Job: the fork that reaches under a sack of feed or flour between conveyor rollers and carries half of it. Two face each other in the tool.

Datum is the axis it swings on, x outward. Two arms, 20 wide, at 80 either side of the middle, offer flat faces at x = 29 for its outer side. They have M8 bolts 63 and 103 below the axis, and a toe whose top is 120 below and stands 4 proud, to hang on. The toe is 4.5 high, and the flat faces begin 51.2 below the axis, under a step as proud as the toe.

The sack lies 236 below the axis. Rollers are 48 in diameter at 76.2 pitch, with one of them at the tool's middle. Sacks are 600 to 700 long. At the narrowest setting the axis is 127 from the tool's centre, and the opposite fork must not be touched.

Load is 638 N, at worst all at the tips. Nothing may rust, or cut a sack or a hand. Eighty a year.

Food sacks and bare metal point to stainless 304. One 6 mm sheet, laser-cut and bent, replaces a row of welded tines, and all eight tines bend in one stroke.

Eight tines at 76.2 span 552, under nearly all of a 600 sack. At 19 wide they clear the rollers by 4.6 on each side. They end 123 inside the axis, 4 short of the tool's centre, so opposite tips stay 8 apart.

With 80 N at its tip a tine sees 79.7 x 149 / 114 = 104 MPa. The web beside each arm's window may see up to 143, still below a yield of about 205.

The gaps between the tines run past the bend line in round arches, so only the tines are bent, at R19 inside. Each arm's toe enters a window and carries the weight. Five 60 mm holes lighten the web. Tips are round, and cut edges are brushed to R0.5.

The part in CadQuery (millimetres):

```python
"""Comb."""

import math

import cadquery as cq

ARM_Y = 80
COMB_T, COMB_X, COMB_TOP, COMB_BOTTOM, COMB_BEND = 6, 29, -52, -242, 19
COMB_FLAT, COMB_SHOULDER, COMB_CORNER = 155, -81, 20
COMB_EDGE = 0.5  # the cut edges are brushed round, so that they cut neither bag nor hand
TINES, TINE_PITCH, TINE_W = 8, 76.2, 19  # a lifted bag and the clamp at full pressure put 80 N on a tine: 104 MPa if all is on its tip, half of yield
NARROWEST, TIP_GAP = 300, 8  # between the combs, and between their tips, at the narrowest setting
TINE_REACH = (NARROWEST - TIP_GAP) / 2 + COMB_T  # the longest that clear each other; with 560 between the combs, 268 stay open under a bag 552 wide and 156 thick, which is 312 thick when folded double
COMB_L = (TINES - 1) * TINE_PITCH + TINE_W
TINE_YS = [(k - (TINES - 1) / 2) * TINE_PITCH for k in range(TINES)]
GAP_YS = [y + TINE_PITCH / 2 for y in TINE_YS[:-1]]
ARCH_Z, LIGHT_Z, LIGHT_D = -212.5, -117.5, 60
LIGHT_YS = [k * TINE_PITCH for k in (-3, -2, 0, 2, 3)]
WINDOW_W, WINDOW_H, WINDOW_R, WINDOW_TOP = 37, 15.5, 3, -120
BOLT_ZS = (-63, -103)
CLEARANCE = {3: 3.4, 4: 4.5, 5: 5.5, 6: 6.6, 8: 9, 10: 11}


def comb_web(low):
    """The upright part of the comb, down to the height low."""
    plane = cq.Workplane("YZ", origin=(COMB_X - COMB_T, 0, 0))
    half = [(COMB_L / 2, low), (COMB_L / 2, COMB_SHOULDER), (COMB_FLAT, COMB_TOP)]
    gap = TINE_PITCH - TINE_W
    windows = (
        plane.pushPoints([(y, WINDOW_TOP - WINDOW_H / 2) for y in (-ARM_Y, ARM_Y)])
        .rect(WINDOW_W, WINDOW_H)
        .extrude(COMB_T)
        .edges("|X")
        .fillet(WINDOW_R)
    )
    return (
        plane.polyline(half + [(-y, z) for y, z in reversed(half)])
        .close()
        .extrude(COMB_T)
        .edges("|X")
        .edges("not <Z")
        .fillet(COMB_CORNER)
        .pushPoints([(y, ARCH_Z - gap / 2) for y in GAP_YS])
        .slot2D(2 * gap, gap, 90)
        .cutBlind(COMB_T)
        .pushPoints([(y, LIGHT_Z) for y in LIGHT_YS])
        .circle(LIGHT_D / 2)
        .cutBlind(COMB_T)
        .pushPoints([(y, z) for y in (-ARM_Y, ARM_Y) for z in BOLT_ZS])
        .circle(CLEARANCE[8] / 2)
        .cutBlind(COMB_T)
        .cut(windows)
    )


outer = COMB_BEND + COMB_T
bend_x, bend_z, tip = COMB_X - outer, COMB_BOTTOM + outer, COMB_X - TINE_REACH
diagonal = math.sqrt(0.5)

# the bends
bend = (
    cq.Workplane("XZ")
    .moveTo(bend_x, COMB_BOTTOM)
    .threePointArc((bend_x + outer * diagonal, bend_z - outer * diagonal), (COMB_X, bend_z))
    .lineTo(COMB_X - COMB_T, bend_z)
    .threePointArc(
        (bend_x + COMB_BEND * diagonal, bend_z - COMB_BEND * diagonal),
        (bend_x, COMB_BOTTOM + COMB_T),
    )
    .close()
    .extrude(TINE_W / 2, both=True)
)

# the tines, with round tips
tine = (
    cq.Workplane("XY", origin=(0, 0, COMB_BOTTOM))
    .moveTo(bend_x, -TINE_W / 2)
    .lineTo(tip + TINE_W / 2, -TINE_W / 2)
    .threePointArc((tip, 0), (tip + TINE_W / 2, TINE_W / 2))
    .lineTo(bend_x, TINE_W / 2)
    .close()
    .extrude(COMB_T)
    .union(bend)
)

comb = comb_web(bend_z)
for y in TINE_YS:
    comb = comb.union(tine.translate((0, y, 0)))

# all but the straight edges across the thickness and those where a bend meets a flat
comb = (
    comb.edges()
    .filter(lambda e: e.geomType() != "LINE" or round(e.Length(), 3) not in (COMB_T, TINE_W))
    .fillet(COMB_EDGE)
)

result = comb
```
